Design the rear cross beam of a four-wheel mower, 400 a year. Its top face is the datum, 195 mm above ground. Wheel motors 90 mm in diameter reach inward beneath it, their axis 55 mm below the datum and 56 mm behind the beam's front, from mounting plates that stand at 314 mm either side of the middle. Each rear wheel carries 445 N at 392 mm from the middle, with threefold shocks. Two 40 mm square rails meet the beam's front at 212 mm from the middle, and two 40 mm box supports meet its rear at the same distance; front and rear are 120 mm apart. The rails' tops lie 4 mm below the datum, the box supports' tops level with it. On both sides of each rail a 3 mm gusset passes under the beam's edges and joins rail, beam and box support. A 40 mm tube hoop stands on top at 292 mm each side, a 30 mm post at 225 mm on the right, and an M6 guard bolt passes 83 mm right of the middle, 24 mm behind the front. Mud and wet grass reach everything.

The motors occupy the space where a closed tube would go, so I fold a channel that opens downward over them. In 4 mm S235 its web lies 6 mm above the motor bodies, and its two lips, 112 mm apart inside, pass in front of and behind them.

The lips make the beam 30 mm deep, which gives a section modulus of about 1,900 mm³. A wheel's 445 N acts 180 mm outside the rail: 80 N m, or 42 MPa. A threefold shock makes 125 MPa, about half the yield stress.

Laser and press brake suit 400 a year, since two plain folds need no special tool. The lips also give the upper part of rails and box supports an upright face to be welded to. The rails reach 14 mm below the lips and the box supports 10 mm; there the gussets carry the load across, so they can't be left out. The flat web takes the hoop's feet. The ends are left square for the motor plates. The only hole is 6.6 mm, for the guard bolt.

The part in CadQuery (millimetres):

```python
"""Axle beam."""

import cadquery as cq

CLEAR = {3: 3.4, 4: 4.5, 5: 5.5, 6: 6.6, 8: 9, 10: 11}  # clearance holes
FRAME_T = 4
BEAM_X, BEAM_Y, BEAM_DEPTH = 314, (368, 488), 30
BELT_GUARD_X = -98
BELT_GUARD_FOOT = 24
BELT_GUARD_BOLTS = (236, 392)


def about(point, origin):
    return point[0] - origin[0], point[1] - origin[1]


BELT_GUARD_HOLES = [(BELT_GUARD_X + BELT_GUARD_FOOT - 9, y) for y in BELT_GUARD_BOLTS]

width = BEAM_Y[1] - BEAM_Y[0]
inside = (
    cq.Workplane("XY")
    .box(2 * BEAM_X, width - 2 * FRAME_T, BEAM_DEPTH - FRAME_T, centered=(True, False, False))
    .translate((0, FRAME_T, -BEAM_DEPTH))
    .edges("|X and >Z")
    .fillet(FRAME_T)
)
beam = (
    cq.Workplane("XY")
    .box(2 * BEAM_X, width, BEAM_DEPTH, centered=(True, False, False))
    .translate((0, 0, -BEAM_DEPTH))
    .edges("|X and >Z")
    .fillet(2 * FRAME_T)
    .cut(inside)
)

x, y = about(BELT_GUARD_HOLES[1], (0, BEAM_Y[0]))
beam = beam.cut(cq.Workplane("XY").center(x, y).circle(CLEAR[6] / 2).extrude(-FRAME_T))

result = beam
```
